A robot arm's turret turns on a slewing ring, and this part joins the two and lets the cables through. Heights are from the inner ring's top face. That ring has a 60 mm bore, an 80 mm outside and four M4 threads on a 70 mm circle; the outer ring stands still. The turret's floor, 4 mm thick with a 30 mm hole, lies at +22.5. On the way up is a 52 mm hole in a fixed cover. A gear with a 20 mm bore and four M3 holes on a 27 mm circle has its upper face at -18.5, below a fixed plate with a 36 mm hole. A 7 mm stop sleeve hangs 26 mm off the axis. Torque reaches 6.7 N m and tilting about 4 N m. Four 3 mm leads pass through, three with 7.5 mm round plugs and one with a 9 x 4.5 mm plug; rainwater on the floor must not. Build 20 a year.

Everything here is round about one axis, so I turn it from 6061 bar in two chuckings and drill it in a jig. One piece keeps ring, gear and turret concentric.

The flange is 78 mm across, 1 mm inside the edge of the inner ring, and 4 mm thick. A 2 mm pilot centres it in the ring's bore. Below, a 34 mm stub passes the 36 mm hole and centres the gear on a short spigot. Above, a 48 mm neck leaves 2 mm all round in the cover's hole.

The neck's top takes three M4 threads on a 40 mm circle, and a 4 mm dowel in the fourth place sets the turret's direction. If the dowel takes all the torque, it sees 6,700 / 20 = 335 N, or 27 MPa in shear.

The bore is 16 mm in the stub and 20 mm above, enough for leads and plugs. It ends in a pipe that stands 5 mm above the floor, so water there can't run in.

The model, in build123d:

```python
"""Waist hub. The flange's underside, which lies on the slewing ring, is z = 0."""

import math
from build123d import *

CLEAR = {2.5: 2.9, 3: 3.4, 4: 4.5, 5: 5.5}
PITCH = {2.5: 0.45, 3: 0.5, 4: 0.7, 5: 0.8}
LEAD_IN = 0.5
BEARING_GRIP = 0.01
DECK_Z = 148
BODY_WALL = 2.5  # nominal: 6 mm sheet, stretched into the tool by a plug
BAR = 20
PILLAR_L = 25
TOP_RAIL_Z = DECK_Z - BODY_WALL - PILLAR_L - BAR / 2
DECK_PLATE_Z, DECK_PLATE_T = TOP_RAIL_Z + BAR / 2, 4  # its underside
SPLINE_Z = (12, 15.4)
PINION_W = 8
GEAR_W = 7
GEAR_RISE = SPLINE_Z[0] + (PINION_W - GEAR_W) / 2  # a gear's near face above the servo's ears
SPACER_L = 26
RING_BORE = 60
RING_H = 8
RING_STEP = 1
RING_INNER_PCD = 70
RING_RECESS = 1  # centres the ring in the deck plate
RING_Z = DECK_PLATE_Z + DECK_PLATE_T - RING_RECESS
HUB_Z = RING_Z + RING_STEP + RING_H  # underside of the waist hub's flange
WAIST_FLANGE_D, WAIST_FLANGE_T, WAIST_PILOT = 78, 4, 2
NECK_D, NECK_SPIGOT, NECK_BORE, NECK_PCD = 48, 30, 20, 40
STANDPIPE_D, STANDPIPE_H = 24, 5  # above the turret's floor, so that no water runs from there into the bore
STUB_D, STUB_SPIGOT, STUB_BORE, STUB_PCD = 34, 20, 16, 27
WAIST_STOP_R, DOWEL = 26, (4, 10)
WAIST_SERVO_Z = DECK_PLATE_Z - SPACER_L
STUB_Z = WAIST_SERVO_Z + GEAR_RISE + GEAR_W
FLOOR_Z = 155
FLOOR_T = 4
CHEEK_Z = FLOOR_Z + FLOOR_T
HIGH = (Align.CENTER, Align.CENTER, Align.MAX)


def polar(radius, degrees):
    return radius * math.cos(math.radians(degrees)), radius * math.sin(math.radians(degrees))


def bolt_circle(d, count=4, start=45):
    return [polar(d / 2, start + 360 * k / count) for k in range(count)]


def outline(*corners):
    """A face with the corners (x, y), or (x, y, radius) where they are round."""
    face = Face(Wire.make_polygon([c[:2] for c in corners]))
    for x, y, *radius in corners:
        if radius:
            face = face.fillet_2d(radius[0], [face.vertices().sort_by_distance((x, y, 0))[0]])
    return face if face.normal_at().Z > 0 else -face


def holes(plane, points, d, depth=500):
    """Holes in the part at hand, sunk from the plane."""
    with Locations(plane), Locations(*points):
        Cylinder(d / 2, depth, align=HIGH, mode=Mode.SUBTRACT)


def drilled(plane, points, d, depth):
    """Blind holes that end in the drill's point."""
    holes(plane, points, d, depth)
    with Locations(plane.offset(-depth)), Locations(*points):
        Cone(0, d / 2, 0.3 * d, align=HIGH, mode=Mode.SUBTRACT)


def tapped(plane, points, d, depth):
    """Blind threads, with the tap drill's hole running on below them."""
    holes(plane, points, d, depth)
    drilled(plane, points, d - PITCH[d], depth + 4 * PITCH[d])


def turned(profile):
    """Revolves the half section (radius, z) about z in the part at hand."""
    with BuildSketch(Plane.XZ) as section:
        add(outline(*profile))
    revolve(section.sketch, Axis.Z)


NECK_TOP, STANDPIPE_TOP, STUB_END = FLOOR_Z - HUB_Z, CHEEK_Z + STANDPIPE_H - HUB_Z, STUB_Z - HUB_Z
WAIST_HUB_PROFILE = [
    (STUB_BORE / 2, STUB_END - 3 + LEAD_IN), (STUB_BORE / 2 + LEAD_IN, STUB_END - 3), (STUB_SPIGOT / 2 - LEAD_IN, STUB_END - 3), (STUB_SPIGOT / 2 - 0.015, STUB_END - 3 + LEAD_IN), (STUB_SPIGOT / 2 - 0.015, STUB_END),
    (STUB_D / 2, STUB_END), (STUB_D / 2, -WAIST_PILOT), (RING_BORE / 2 - LEAD_IN, -WAIST_PILOT), (RING_BORE / 2 - 0.025, LEAD_IN - WAIST_PILOT), (RING_BORE / 2 - 0.025, 0),
    (WAIST_FLANGE_D / 2, 0), (WAIST_FLANGE_D / 2, WAIST_FLANGE_T - LEAD_IN), (WAIST_FLANGE_D / 2 - LEAD_IN, WAIST_FLANGE_T), (NECK_D / 2, WAIST_FLANGE_T),
    (NECK_D / 2, NECK_TOP - LEAD_IN), (NECK_D / 2 - LEAD_IN, NECK_TOP), (NECK_SPIGOT / 2 - 0.1, NECK_TOP), (NECK_SPIGOT / 2 - 0.1, NECK_TOP + 3 - LEAD_IN), (NECK_SPIGOT / 2 - 0.1 - LEAD_IN, NECK_TOP + 3),
    (STANDPIPE_D / 2, NECK_TOP + 3), (STANDPIPE_D / 2, STANDPIPE_TOP - LEAD_IN), (STANDPIPE_D / 2 - LEAD_IN, STANDPIPE_TOP),
    (NECK_BORE / 2 + LEAD_IN, STANDPIPE_TOP), (NECK_BORE / 2, STANDPIPE_TOP - LEAD_IN), (NECK_BORE / 2, WAIST_FLANGE_T + 2), (STUB_BORE / 2, WAIST_FLANGE_T),
]
(NECK_DOWEL, *NECK_SCREWS), HUB_THREAD = bolt_circle(NECK_PCD), 9
DOWEL_DEEP = DOWEL[1] - FLOOR_T + 2

with BuildPart() as hub:
    turned(WAIST_HUB_PROFILE)
    holes(Plane.XY.offset(WAIST_FLANGE_T), bolt_circle(RING_INNER_PCD), CLEAR[4])
    tapped(Plane.XY.offset(NECK_TOP), NECK_SCREWS, 4, HUB_THREAD)
    drilled(Plane.XY.offset(NECK_TOP), [NECK_DOWEL], DOWEL[0] - BEARING_GRIP, DOWEL_DEEP)
    tapped(Plane.YX.offset(-STUB_END), bolt_circle(STUB_PCD), 3, HUB_THREAD - 2)
    holes(Plane.XY.offset(WAIST_FLANGE_T), [(-WAIST_STOP_R, 0)], 3, WAIST_FLANGE_T + WAIST_PILOT)

result = hub.part
```
